- Joins a robot's forearm tube to the housing of its first wrist joint, on one axis. Datum: the floor of the housing's sleeve; distances run toward the tube.
- Sleeve: 80 mm bore, 9 mm deep, with eight countersunk M3 clearance holes every 45°, 4.5 mm from the datum.
- The outside beyond the sleeve is 91 mm across. A rubber band 9.8 mm wide lies round the sleeve, from the datum on, and is squeezed against the face of the collar's shoulder, 9.2 mm from the datum.
- Tube: 86 mm outside, bored to 82 mm. It starts 18 mm from the datum.
- Two 5 mm dowels, 10 mm long, pass through the tube wall 30 mm from the datum, 180° apart and in line with two of the sleeve's holes.
- Wires with their plugs pass through; keep 50 mm clear.
- Load: up to 110 N m in bending or twist, when a wrist's slip clutch lets go.
- 4,000 a year.

The collar is round apart from its holes, so I turn it from 6061-T6 and drill and tap it in a jig.

The spigot is 79.96 mm across and enters the 80 mm sleeve. Its shoulder stands 9.2 mm up, 0.2 mm clear of the sleeve's mouth, so the end face seats on the floor. In bending the most loaded of eight M3 screws takes about 110 / (4 × 0.04) = 690 N. The spigot's wall is 11 mm thick, which gives 7.5 mm of thread and keeps the holes blind.

From the 91 mm shoulder the outside tapers to the tube's 86 mm. The plug is 81.8 mm across, which leaves 0.1 mm for glue all round, and 30 mm long. In twist the glue sees 110,000 / 40.9 / (π × 81.8 × 30) = 0.35 MPa. Two reamed holes, 0.03 mm under size, grip the dowels that clock the tube.

The bore is 58 mm and widens to 75 mm inside the plug, which saves weight.

The part in CadQuery (millimetres):

```python
"""Wrist collar."""

import cadquery as cq

SLIP = 0.02
LEAD_IN = 0.4
DOWEL_GRIP = 0.03  # on the diameter: holes that hold a dowel are reamed so much under size
PITCH = {3: 0.5}
SLEEVE_L, SLEEVE_SCREW_Z, SPIGOT_R = 9, 4.5, 40
SLEEVE_SCREWS = range(0, 360, 45)  # all countersunk

WRIST_PORT_R = 46 - 0.5
TUBE_BORED, GLUE_GAP, TUBE_PIN_D, TUBE_PIN_Z = 0.5, 0.1, 5, 12  # each plug is bonded in a bored end, and clocked by two flush dowels
FORE_R, FORE_WALL, FORE_PLUG, FORE_FLARE = 43, 2.5, 30, 18


def spigot_hole(size, thread):
    """The room that a hole takes: drill with its point, and thread."""
    pitch = PITCH[size]
    r, depth = (size - pitch) / 2, thread + 3 * pitch
    return (
        cq.Workplane("XZ", origin=(0, 0, SLEEVE_SCREW_Z))
        .polyline([
            (SPIGOT_R + 0.5, 0),
            (SPIGOT_R - depth - 0.6 * r, 0),
            (SPIGOT_R - depth, r),
            (SPIGOT_R - thread, r),
            (SPIGOT_R - thread, size / 2),
            (SPIGOT_R + 0.5, size / 2),
        ])
        .close()
        .revolve(360, (0, 0, 0), (1, 0, 0))
    )


def wrist_collar_profile():
    """Half a section (r, z), to revolve about z."""
    spigot = SPIGOT_R - SLIP
    plug = FORE_R - FORE_WALL + TUBE_BORED - GLUE_GAP
    bore = FORE_R - FORE_WALL - 3
    top = FORE_FLARE + FORE_PLUG
    return [
        (29, 1), (30, 0),
        (spigot - 0.6, 0), (spigot, 0.6),
        (spigot, SLEEVE_L + 0.2),
        (WRIST_PORT_R, SLEEVE_L + 0.2),
        (WRIST_PORT_R, SLEEVE_L + 2),
        (FORE_R, SLEEVE_L + 6),
        (FORE_R, FORE_FLARE),
        (plug, FORE_FLARE),
        (plug, top - 0.8), (plug - 0.8, top),
        (bore + LEAD_IN, top), (bore, top - LEAD_IN),
        (bore, 16),
        (29, 9),
    ]


collar = (
    cq.Workplane("XZ")
    .polyline(wrist_collar_profile())
    .close()
    .revolve(360, (0, 0, 0), (0, 1, 0))
)

# Blend from the shoulder to the tube's radius
blend_z = SLEEVE_L + 6
collar = collar.edges(
    cq.selectors.BoxSelector(
        (-FORE_R - 1, -FORE_R - 1, blend_z - 0.5),
        (FORE_R + 1, FORE_R + 1, blend_z + 0.5),
        boundingbox=True,
    )
).fillet(6)

# Sleeve screws
screw_hole = spigot_hole(3, 7.5)
for a in SLEEVE_SCREWS:
    collar = collar.cut(screw_hole.rotate((0, 0, 0), (0, 0, 1), a))

# Dowels, straight across the plug
dowels = (
    cq.Workplane("YZ", origin=(0, 0, FORE_FLARE + TUBE_PIN_Z))
    .circle((TUBE_PIN_D - DOWEL_GRIP) / 2)
    .extrude(FORE_R, both=True)
)
result = collar.cut(dowels)
```
